A drone's folding arm needs a collar that locks its joint straight. The operator closes and opens it by hand in the field, and vibration must not loosen it.

The datum is the plane where the two halves of the joint butt, with z outward along the arm. The inner half is 42 mm in diameter. From z = -22 to -10 it carries an external square thread, 44 mm over the crests and 42.1 mm at the root, single start, 4 mm pitch, with grooves 2.15 mm wide. The outer half has a 42 mm collar up to z = 13 and is 32 mm in diameter beyond that, up to z = 53. Opened, your part slides outward until the butting plane is free.

The rotor lifts with up to 101 N, 387 mm outside the joint. Expect mud, dust and rinsing. Make 9,000 a year.

The joint sees 101 N x 0.387 m = 39 N m. I turn the sleeve from 7075-T6 tube and hard anodise it.

An inner shoulder bears on the outer half's collar at z = 13, while the thread pulls on the inner half. Turning the sleeve therefore presses the butting faces together, and three turns free it. The bore over the joint is 42.1 mm, so it also keeps both halves in line.

The outside is 47.5 mm. Over the thread and the joint, the thinnest wall is 1.5 mm, at the relief where the thread ends. If the sleeve carried all the bending alone, the stress there would be about 17 MPa.

The thread has 0.15 mm of radial play, so some dirt does not seize it. In the 32.2 mm neck, a groove holds an O-ring of 1.5 mm section, squeezed to 1.2 mm. Its drag keeps the sleeve from shaking loose.

On a smooth outside, wet or muddy hands slip and can neither tighten nor free the sleeve surely. It therefore has a straight knurl of 1 mm pitch, cut 0.4 mm deep from z = -5 to 9, where it runs out through the chamfer. The wall there is 2.7 mm, so 2.3 mm remains, and the outside stays 47.5 mm.

CAD program (CadQuery, mm):

```python
"""Lock sleeve."""

import cadquery as cq

HINGE_D = 42
LOCK_THREAD = 44
LOCK_PITCH = 4
LOCK_FROM = -22
LOCK_TO = -10
LOCK_GROOVE, LOCK_DEPTH, LOCK_PLAY = 2.15, 0.95, 0.15
LOCK_RING_GLAND = 1.2
LOCK_RING_Z = 14.2
COLLAR_L = 13
SOCKET_D = 32
SLEEVE_D, SLEEVE_END = 47.5, 21
KNURL_FROM, KNURL_DEPTH, KNURL_GROOVES = -5, 0.4, 149  # straight, 1 mm pitch, clear of the thin wall at the relief


def level(z):
    return cq.Workplane("XY", origin=(0, 0, z))


def section(points):
    """The half section (radius, height) of a round piece."""
    return cq.Workplane("XZ").polyline(points).close()


def lock_groove(r, z):
    """The turns of the lock's thread: a square groove whose outer side lies at r and whose lower flank passes +x at z."""
    helix = cq.Wire.makeHelix(LOCK_PITCH, LOCK_PITCH, r, cq.Vector(0, 0, z))
    turn = section(
        [(r - LOCK_DEPTH - 0.2, z), (r, z), (r, z + LOCK_GROOVE), (r - LOCK_DEPTH - 0.2, z + LOCK_GROOVE)]
    ).sweep(cq.Workplane(obj=helix), isFrenet=True)
    return [turn.translate((0, 0, k * LOCK_PITCH)) for k in range(4)]


FORK_GROOVE_Z = LOCK_FROM - 5
SLEEVE_GROOVE_Z = FORK_GROOVE_Z + LOCK_GROOVE  # screwed home: the flanks bear, and the shoulder presses the outer half onto the inner half (the fork)
SLEEVE_OUTSIDE = [(SOCKET_D / 2 + 1.5, SLEEVE_END), (SLEEVE_D / 2 - 3.2, COLLAR_L + 2.5), (SLEEVE_D / 2 - 1, COLLAR_L + 1.5), (SLEEVE_D / 2 - 1, COLLAR_L - 3),
                  (SLEEVE_D / 2, COLLAR_L - 4), (SLEEVE_D / 2, LOCK_FROM)]
SLEEVE_RELIEF = (LOCK_THREAD / 2 + 0.25, LOCK_TO, LOCK_TO + 4)
SLEEVE_CORE_R, SLEEVE_PILOT_R, SLEEVE_NECK_R = LOCK_THREAD / 2 - LOCK_DEPTH + LOCK_PLAY, HINGE_D / 2 + 0.05, SOCKET_D / 2 + 0.1

relief_r, relief_from, relief_to = SLEEVE_RELIEF
inside = [(SLEEVE_CORE_R, LOCK_FROM), (SLEEVE_CORE_R, relief_from), (relief_r, relief_from), (relief_r, relief_to), (SLEEVE_PILOT_R, relief_to),
          (SLEEVE_PILOT_R, COLLAR_L), (SLEEVE_NECK_R + 0.5, COLLAR_L), (SLEEVE_NECK_R, COLLAR_L + 0.5), (SLEEVE_NECK_R, SLEEVE_END)]

sleeve = section(SLEEVE_OUTSIDE + inside).revolve(360, (0, 0, 0), (0, 1, 0))
sleeve = sleeve.cut(level(LOCK_RING_Z).circle(SOCKET_D / 2 + LOCK_RING_GLAND).extrude(LOCK_GROOVE))
for turn in lock_groove(LOCK_THREAD / 2 + LOCK_PLAY, SLEEVE_GROOVE_Z):
    sleeve = sleeve.cut(turn)

knurl = (
    level(KNURL_FROM)
    .polarArray(SLEEVE_D / 2 + 0.05, 0, 360, KNURL_GROOVES)
    .polygon(4, 2 * (KNURL_DEPTH + 0.05))  # its inner corner cuts a groove of 90 degrees
    .extrude(COLLAR_L - 3 - KNURL_FROM)  # the knurl runs out through the chamfer
)
sleeve = sleeve.cut(knurl)

result = sleeve
```
